Each end of a robot's extruded upper arm is open, with sharp edges, hollow cells and two grooves that hold loose nuts. People work beside the arm. This piece closes an end.

- Beam end: 120 mm wide over its flat inner face and 57 mm deep. The sides are square for 21 mm, then slope in to a 52 mm wide outer face. Corner radii, from the inner face: 3, 15 and 12 mm.
- Two M3 threads, 8.5 mm deep, in the end face, 47 mm above the inner face and 26 mm either side of the middle.
- The same piece fits both ends.
- It may stand up to 40 mm beyond the beam and must not reach past its sides.
- No sharp edges, and screw heads below the surface.
- Knocks from hands and hoses only.
- 1,200 a year, two on each robot.

A closed shell with rounded facets, needed 1,200 times a year, suits injection moulding. I choose ABS for its toughness and its finish straight from the mould, with a 2.5 mm wall.

The rim follows the flat sides of the beam's outline, and the cap's sides lean in 2° from there, so it leaves the mould freely. After an 8 mm band, sloping facets rise to a small top 30 mm above the seat. The outer edges have a 4 mm blend.

At the four corners where the beam has radii of 15 and 12 mm, that blend alone would leave the cap 0.8 and 0.7 mm proud, with a sharp edge at the seat. The rim therefore follows the beam's radii there, in four narrow flats a corner that lie at most 0.07 mm inside the arc. The hollow follows 2.5 mm further in, which keeps the wall.

Both screws run along the draw, so their wells need no slides. Each well is 6.5 mm wide at its 3 mm floor and opens by 0.67° a side, with a 1.8 mm wall round it down to the beam's face. The screw therefore clamps plastic against metal and not a hollow shell. An M3 × 10 screw leaves 7 mm in the thread. The beam is symmetrical about its middle, so one mould serves both ends.

The part in CadQuery (millimetres):

```python
"""Beam cap. The beam's inner face is x = 101, the middle of its width y = 0 and its end face z = 0."""

import math
import cadquery as cq

Z = (0, 0, 1)
ZN = (0, 0, -1)

CLEAR, SINK = 3.4, 6.5  # diameters for the M3 cap screws
SHELL, BOSS_WALL, WELL_FLOOR, WELL_DRAFT = 2.5, 1.8, 3, 0.6
FAR = 600
BEAM_X = 101
BEAM_DEPTH = 57
BEAM_HALF = [(0, 60, 3), (21, 60, 15), (BEAM_DEPTH, 26, 12)]
CAP_SCREWS = [(BEAM_X + 47, s * 26) for s in (1, -1)]
CAP_BAND, CAP_RIDGE, CAP_PEAK, CAP_BLEND, CAP_DRAFT = 8, 15, 30, 4, 2
CAP_PEAK_BASE, CAP_PEAK_TOP = ((1, 56), 42), ((10, 30), 11)  # from and to above the inner face, half width


def drafted(height, degrees):
    return height * math.tan(math.radians(degrees))


def turned(profile):
    """Solids of revolution through (r, z), one about each cap screw."""
    body = cq.Workplane("XZ").polyline(profile).close().revolve(360, (0, 0, 0), (0, 1, 0)).val()
    return cq.Workplane("XY").pushPoints(CAP_SCREWS).eachpoint(lambda loc: body.moved(loc), True)


def walls(points, inset=0):
    """Outward planes along the closed counter-clockwise chain of points; each leans in by the draft as it rises."""
    planes = []
    for a, b in zip(points, [*points[1:], points[0]]):
        out = cq.Vector(b[1] - a[1], a[0] - b[0], 0).normalized()
        normal = (out + cq.Vector(0, 0, drafted(1, CAP_DRAFT))).normalized()
        planes.append(cq.Plane(cq.Vector(a[0], a[1], 0) - normal * inset, normal=normal))
    return planes


def facet(corners, inside):
    """The plane through three corners that faces away from a point inside."""
    a, b, c = (cq.Vector(*p) for p in corners)
    normal = (b - a).cross(c - a)
    return cq.Plane(a, normal=normal * math.copysign(1, normal.dot(a - cq.Vector(*inside))))


def faceted(planes, inset=0):
    """The body behind all planes, with blended edges. With inset, the room inside a wall of that thickness."""
    radius = max(CAP_BLEND - inset, 1.5)
    body = cq.Workplane("XY").box(FAR, FAR, FAR)
    for face in planes:
        body = body.cut(cq.Workplane(face).workplane(offset=-inset - radius).rect(3 * FAR, 3 * FAR).extrude(2 * FAR))
    skin = body.solids().shell(radius).solids().val().outerShell()
    return cq.Workplane(obj=cq.Solid.makeSolid(skin))


def beam_points(half):
    return [(BEAM_X + h, -y, r) for h, y, r in half] + [(BEAM_X + h, y, r) for h, y, r in reversed(half)]


def rim_points():
    """The beam's outline, with four chords in each corner that is rounder than the cap's blend. They lie inside the arc."""
    points, found = beam_points(BEAM_HALF), []
    for a, (x, y, r), c in zip([points[-1], *points], points, [*points[1:], points[0]]):
        if r <= CAP_BLEND:
            found.append((x, y))
            continue
        corner = cq.Vector(x, y, 0)
        back, on = ((cq.Vector(p[0], p[1], 0) - corner).normalized() for p in (a, c))
        half, inward, along = math.asin((back + on).Length / 2), (back + on).normalized(), (on - back).normalized()
        centre = corner + inward * (r / math.cos(half))
        for k in (-1, -0.5, 0, 0.5, 1):
            p = centre + (along * math.sin(k * half) - inward * math.cos(k * half)) * r
            found.append((p.x, p.y))
    return found


# The planes of the low roof and of the peak over the screws
middle = (BEAM_X + BEAM_DEPTH / 2, 0, 0)
wide, (((a0, a1), b0), ((c0, c1), b1)) = BEAM_HALF[0][1], (CAP_PEAK_BASE, CAP_PEAK_TOP)
low = [
    *walls(rim_points()),
    cq.Plane((0, 0, -20), normal=ZN),
    facet(((BEAM_X + BEAM_DEPTH, 0, CAP_BAND), (BEAM_X + BEAM_DEPTH, 1, CAP_BAND), (BEAM_X + c1, 0, CAP_RIDGE)), middle),
    *(facet(((BEAM_X, s * wide, CAP_BAND), (BEAM_X + 1, s * wide, CAP_BAND), (BEAM_X, s * b0 / 2, CAP_RIDGE)), middle) for s in (1, -1)),
]
peak = [
    *walls(beam_points(BEAM_HALF), 1),
    cq.Plane((0, 0, -18), normal=ZN),
    cq.Plane((0, 0, CAP_PEAK), normal=Z),
    *(facet(((BEAM_X + a, 0, CAP_BAND), (BEAM_X + a, 1, CAP_BAND), (BEAM_X + c, 0, CAP_PEAK)), middle) for a, c in ((a0, c0), (a1, c1))),
    *(facet(((BEAM_X + a0, s * b0, CAP_BAND), (BEAM_X + a1, s * (b0 - 8), CAP_BAND), (BEAM_X + c0, s * b1, CAP_PEAK)), middle) for s in (1, -1)),
]

# The wells for the screws' heads, the bosses round them, and the pins for the shanks
r, lean = SINK / 2, drafted(CAP_PEAK, WELL_DRAFT)
sinks = turned([(0, WELL_FLOOR), (r, WELL_FLOOR), (r + lean, CAP_PEAK), (0, CAP_PEAK)])
posts = turned([(0, 0), (r + BOSS_WALL, 0), (r + BOSS_WALL + lean, CAP_PEAK), (0, CAP_PEAK)])
pins = turned([(0, -1), (CLEAR / 2, -1), (CLEAR / 2, WELL_FLOOR), (0, WELL_FLOOR)])

# Outside and inside. The cap seats on z = 0.
outside = (
    faceted(low)
    .union(faceted(peak))
    .cut(sinks)
    .cut(cq.Workplane("XY").rect(FAR, FAR).extrude(-FAR))
)
inside = faceted(low, SHELL).union(faceted(peak, SHELL)).cut(posts).union(pins)

result = outside.cut(inside)
```
